Seal the joint between the dry housing of a pool cleaner and its flat cover. Water stands outside at up to 30 kPa, 5 to 35 °C, with chlorine or salt. Service opens the joint now and then, and the same seal should go back in.

The groove lies in the housing's flange, and the cover bottoms on that flange. Measured from the middle of the housing, the groove's inner wall is a rectangle of 223.2 x 128.2 mm with corners of 6.6 radius, its outer wall 231.2 x 136.2 mm with corners of 10.6. It is 2.3 mm deep. Both halves are plastic, so keep the closing force modest. Yearly need: 30,000.

The cover stops on the flange, so the groove's depth alone sets the squeeze. A ring 3 mm high, pressed to 2.3 mm, is squeezed by 23 %, whatever the torque on the screws.

Silicone recovers well after long squeezing and stays soft in cold water. It is pressed as one closed ring, without a joint that could leak.

The section is 2.6 mm wide in a 4 mm groove, with 0.7 mm free on either side. All four long edges are chamfered by 0.7 mm. That leaves a sealing face 1.2 mm wide, which needs less force from the plastic flange than the full width would.

Rubber doesn't shrink in volume when pressed, so it needs somewhere to go. The section has 6.8 mm² and the groove 9.2 mm², so it stays about a quarter empty.

CAD program (FreeCAD, mm):

```python
"""Box gasket. 3 high when free; the cover squeezes it to 2.3. The middle of the housing is at x = 0, y = -27.5; the ring's underside is at z = 0."""

import FreeCAD as App
import Part
from FreeCAD import Vector

BOX = (-112, 112, -92, 37)
BOX_R = 7


def pad(x0, x1, y0, y1, z0, z1, r):
    """A block, rib or pocket from z0 to z1."""
    block = Part.makeBox(x1 - x0, y1 - y0, z1 - z0, Vector(x0, y0, z0))
    return block.makeFillet(r, [e for e in block.Edges if e.BoundBox.ZLength > 0.1])


def box_pad(grow, z0, z1):
    x0, x1, y0, y1 = BOX
    return pad(x0 - grow, x1 + grow, y0 - grow, y1 + grow, z0, z1, BOX_R + grow)


gasket = box_pad(2.9, 0, 3).cut(box_pad(0.3, -1, 4))
gasket = gasket.makeChamfer(0.7, [e for e in gasket.Edges if e.BoundBox.ZLength < 0.1])

result = gasket
Part.show(result)
```
